Each of the breaker's three resin poles is bolted down at its foot and stayed higher up by an M10 bolt through the case's 3 mm back wall. Castings vary, so the bolt passes through an upright slot, 14 mm wide and 16 mm high, and may end up 3 mm above or below its centre. Under the bolt's head is a conical spring washer, 23 mm across. I need something between washer and wall so that the joint clamps firmly wherever the bolt sits.

At one pole an inner wall stands 13 mm to the side of the slot's centre. At the two outer poles a sheet guard stands out from the back wall, its underside 15 mm above the slot's centre.

A busbar may pull the pole's top with 500 N, 444 mm above the foot. The stay is 306 mm up, so it takes 500 x 444 / 306 = 725 N along the bolt. A 63 kA peak also pushes poles sideways with about 1.0 kN (2 x 10⁻⁷ x 63,000² / 0.21 x 0.275). Dry indoor air; 4,500 pieces a year.

A slot wide enough for the casting's tolerance leaves the washer little to press on: with the bolt 3 mm off centre, its rim passes the slot's end by only 0.5 mm. A flat plate bridges the slot instead and moves with the bolt.

It is 4 mm S355, thicker than the wall behind it. Its 22 mm width rests on 4 mm of wall along each side of the slot, and leaves 2 mm to the inner wall when the bolt is centred. The washer is 1 mm wider and leaves 1.5 mm, so at that pole the bolt may sit no more than 1.5 mm toward the wall, though the slot would allow 2 mm. The height of 23 mm still reaches 0.5 mm past the slot's end when the bolt is 3 mm off. With the bolt 3 mm high, the plate's top edge lies 11.5 + 3 = 14.5 mm above the slot's centre, level with the washer's rim, and leaves 0.5 mm to the guard at the outer poles. A plate 24 mm high would reach 12 + 3 = 15 mm and touch the guard, with nothing left for tolerances. The hole is 10.5 mm, a close fit on the M10 bolt, so the plate stays centred under the head.

Friction holds the sideways push. At a coefficient of 0.15 that takes 1.0 / 0.15 = 7 kN of clamping, which an M10 bolt gives easily. The plate is laser-cut, with 3 mm corners, and zinc-plated.

The part in build123d (millimetres):

```python
"""Stay plate. Bridges the slot in the back wall under the stay bolt's conical washer."""

from build123d import *

O = (0, 0)
M3 = 3
M5 = 5
M8 = 8
M10 = 10
M12 = 12
M18 = 18
CLOSE_FIT = {M3: 3.2, M5: 5.3, M8: 8.4, M10: 10.5, M12: 13, M18: 19}  # ISO 273, fine
STAY_PLATE = (22, 23)  # clears the guard above it by 0.5 with the bolt 3 high
STAY_PLATE_T = 4
CUT = Mode.SUBTRACT


def holes(d, *places):
    with Locations(*places):
        Circle(d / 2, mode=CUT)


with BuildPart() as part:
    with BuildSketch():
        RectangleRounded(*STAY_PLATE, 3)
        holes(CLOSE_FIT[M10], O)
    extrude(amount=STAY_PLATE_T)

result = part.part
```
